A vibrating chute drive has to stand on four rubber buffers. Their screw spacing differs from the drive's, and this part joins the two.

From the part's middle (x across, y toward the back):

- Below: buffers 20 mm in diameter, M6 threads at x ±49, y ±45.
- Above: the drive, 76 mm wide, its underside 26 mm over the buffers. M5 threads at x ±22, y ±45, screwed from below.
- The drive's cord gland hangs 21 mm down at y 93 and is 17 mm across. Stay clear of it.
- An earth strap needs an M4 thread on one side, between the buffers, with bare metal round it.
- Load: 27 N of drive and chute at y 25, and 50 N of bulk parts at y 71, with 100 Hz vibration.
- Indoors. 300 a year.

Two screw patterns at two heights suggest a hat section: feet on the buffers, a raised top under the drive. One blank of 2 mm sheet, laser cut and folded four times, gives both.

The top is 76 mm wide, like the drive. The feet reach out to ±60 mm, so the M6 heads at ±49 lie beside the walls. Under the top there is 24 mm of height for the M5 heads and a key. At 150 mm long the stand ends at y 75, about 9 mm short of the gland.

The rear buffers take the most: 77/4 + (50 x 71 + 27 x 25) / 180 = 43 N each. At 11 mm from the wall, over only 30 mm of foot, that bends the sheet to 24 MPa, low enough for endless vibration.

I choose 304 because it needs no paint, so the earth terminal sits on bare metal. A 5.4 mm hole at x -49 takes a hardened clinch nut for it.

CAD program (CadQuery, mm):

```python
"""Chute stand."""

import cadquery as cq

CLEAR = {2.5: 2.9, 3: 3.4, 4: 4.5, 5: 5.5, 6: 6.6}
CLINCH_HOLE = 5.4
STAND_W = 76
STAND_L = 150
STAND_H = 26
STAND_FOOT = 22
STAND_SCREWS, VIBRATOR_SCREWS = [(x, y) for x in (-49, 49) for y in (-45, 45)], [(x, y) for x in (-22, 22) for y in (-45, 45)]
STRAP_OUT = 49
BRACKET_T = 2


def holes(points, diameter):
    """Drills that go up through the stand at the points."""
    return cq.Workplane("XY").pushPoints(points).circle(diameter / 2).extrude(STAND_H)


def make_chute_stand():
    half, foot, under = STAND_W / 2 - BRACKET_T, STAND_W / 2 + STAND_FOOT, STAND_H - BRACKET_T
    stand = (
        cq.Workplane("XZ")
        .polyline([
            (-foot, 0), (-half, 0), (-half, under), (half, under), (half, 0), (foot, 0),
            (foot, BRACKET_T), (STAND_W / 2, BRACKET_T), (STAND_W / 2, STAND_H),
            (-STAND_W / 2, STAND_H), (-STAND_W / 2, BRACKET_T), (-foot, BRACKET_T),
        ])
        .close()
        .extrude(STAND_L / 2, both=True)
    )

    # The inside radius of each bend is one thickness, the outside radius two.
    stand = (
        stand.edges("|Y")
        .filter(lambda e: abs(e.Center().x) < foot - 1 and BRACKET_T - 0.1 < e.Center().z < under + 0.1)
        .fillet(BRACKET_T)
    )
    stand = (
        stand.edges("|Y")
        .filter(lambda e: abs(e.Center().x) < foot - 1 and not 0.1 < e.Center().z < STAND_H - 0.1)
        .fillet(2 * BRACKET_T)
    )

    return (
        stand
        .cut(holes(STAND_SCREWS, CLEAR[6]))
        .cut(holes(VIBRATOR_SCREWS, CLEAR[5]))
        .cut(holes([(-STRAP_OUT, 0)], CLINCH_HOLE))
    )


result = make_chute_stand()
```
